In a robot's arm, this piece joins the upper-arm tube to the elbow's drive. 200 a year; one shape should serve both arms.

Datum: centre of the tube's lower end, x to one side, y to the rear, z up.

- Tube: 69 mm outside, 64 mm bore, with four radial holes for M5 screws 8 mm above its end, at ±x and ±y.
- Elbow axis: along x, at y = −20, z = −70.
- Drive: 62 mm across, mounting face at x = 24, body toward −x for 64 mm. It has a 45 mm spigot, 5 mm high, and six M3 screws on a 53 mm circle, put in from the +x side.
- The forearm's ear turns on the output from x = 31 outward.
- Two leads, with plugs up to 15 mm wide, come down inside the tube; one is clipped just below it.
- Peak torque: 60 N m about the elbow axis, and 60 N m about the tube's axis.

The drive lies across the tube's axis, and its mounting face is 24 mm to one side, so the bracket is a round plug with an offset blade below it, milled in one piece from a 7075-T6 block.

The plug is 63.8 mm across and 16 mm long, with a collar that stops on the tube's end. Four radial M5 screws hold it. Under 60 N m of twist each carries 60 / (4 × 0.032) = 470 N. A 28 mm hole lets the leads and their plugs through. It lies 4 mm off centre, away from the blade.

The blade is 18 mm thick and 32 mm wide at its neck, where 60 N m about the elbow gives about 20 MPa. Beside the drive only 7 mm are free before the forearm's ear, so there it thins to a 6 mm plate with the spigot's bore and six sunk screws. The blade sweeps forward into a round eye about the elbow axis. It has an M3 thread for the clip.

The part in CadQuery (millimetres):

```python
"""Elbow bracket. The origin lies on the tube's axis, 215 mm above the tube's lower end."""

import cadquery as cq

UPPER_ARM = 285
ELBOW_AHEAD = 20
PITCH = {2: 0.4, 2.5: 0.45, 3: 0.5, 4: 0.7, 5: 0.8, 6: 1, 8: 1.25, 10: 1.5}
CLEARANCE = {2: 2.4, 2.5: 2.9, 3: 3.4, 4: 4.5, 5: 5.5, 6: 6.6}
COUNTERBORE = {2: 4.2, 2.5: 5, 3: 6, 4: 7.5, 5: 9, 6: 11}
LEAD_IN = 0.4
LOOSE = 0.2  # off a large spigot that only guides

# the elbow's drive
DRIVE_D = 62
SPIGOT = 45  # on the housing
CASE_CIRCLE = 53
CASE_SCREW = 3
PLATE = 6  # thickness of the link under the housing

ELBOW_CLIP = (0, -236)
ELBOW_FACE = 24
ELBOW_RIB = 12
TUBE_D, TUBE_BORE, TUBE_END, PLUG = 69, 64, -215, 16
PLUG_Z = TUBE_END + PLUG / 2


def tapped(origin, out, m, depth):
    """The tool for a blind thread, with the tap drill's hole beyond it. The face looks along out."""
    r, end = (m - PITCH[m]) / 2, depth + 2 * PITCH[m]
    tool = (
        cq.Workplane("XZ")
        .polyline([(0, 0), (m / 2, 0), (m / 2, -depth), (r, -depth), (r, -end), (0, -end - 0.364 * r)])
        .close()
        .revolve(360, (0, 0), (0, 1))
    )
    face = cq.Plane(origin=origin, xDir=(0, 0, 1), normal=out)
    return cq.Workplane(obj=tool.val().moved(face.location))


def corner(y, z):
    """Selects the blade's edge at (y, z)."""
    return cq.selectors.NearestToPointSelector(((ELBOW_RIB + ELBOW_FACE + PLATE) / 2, y, z))


def make_elbow_bracket():
    r = DRIVE_D / 2 + 0.5
    axis, under = (-ELBOW_AHEAD, -UPPER_ARM), TUBE_END - 4

    blade = (
        cq.Workplane("YZ", origin=(ELBOW_RIB, 0, 0))
        .moveTo(-16, under)
        .lineTo(-16, axis[1] + 44)
        .lineTo(axis[0] - r, axis[1] + 18)
        .lineTo(axis[0] - r, axis[1])
        .threePointArc((axis[0], axis[1] - r), (axis[0] + r, axis[1]))
        .lineTo(axis[0] + r, axis[1] + 20)
        .lineTo(16, axis[1] + 40)
        .lineTo(16, under)
        .close()
        .extrude(ELBOW_FACE + PLATE - ELBOW_RIB)
    )
    blade = blade.edges(corner(-16, axis[1] + 44)).fillet(14)
    blade = blade.edges(corner(axis[0] - r, axis[1] + 18)).fillet(24)
    blade = blade.edges(corner(axis[0] + r, axis[1] + 20)).fillet(40)
    blade = blade.edges(corner(16, axis[1] + 40)).fillet(40)
    blade = blade.cut(
        cq.Workplane("XY").box(ELBOW_FACE, 110, r + 42, centered=False).translate((0, -70, axis[1] - 40))
    )

    # the bore for the housing's spigot, and six screws
    seat = cq.Workplane("YZ", origin=(ELBOW_FACE + PLATE, *axis))
    blade = (
        blade.copyWorkplane(seat)
        .hole(SPIGOT, PLATE)
        .edges(cq.selectors.NearestToPointSelector((ELBOW_FACE, *axis)))
        .chamfer(LEAD_IN)
    )
    blade = (
        blade.copyWorkplane(seat)
        .polarArray(CASE_CIRCLE / 2, 0, 360, 6)
        .cboreHole(CLEARANCE[CASE_SCREW], COUNTERBORE[CASE_SCREW], CASE_SCREW, PLATE)
    )

    plug = (
        cq.Workplane("XY", origin=(0, 0, under))
        .circle(TUBE_D / 2)
        .extrude(TUBE_END - under)
        .faces(">Z")
        .workplane()
        .circle((TUBE_BORE - LOOSE) / 2)
        .extrude(PLUG)
        .faces(">Z")
        .edges()
        .chamfer(LEAD_IN)
        .faces(">Z")
        .workplane(origin=(0, 0, 0))
        .center(-4, 0)
        .hole(28)  # the cable's way
    )

    part = plug.union(blade)
    part = part.cut(tapped((ELBOW_RIB, *ELBOW_CLIP), (-1, 0, 0), 3, 6))
    flat = TUBE_D / 2 - 0.5
    for x, y in ((1, 0), (-1, 0), (0, 1), (0, -1)):
        part = part.cut(tapped((x * flat, y * flat, PLUG_Z), (x, y, 0), 5, 12))
    return part


result = make_elbow_bracket()
```
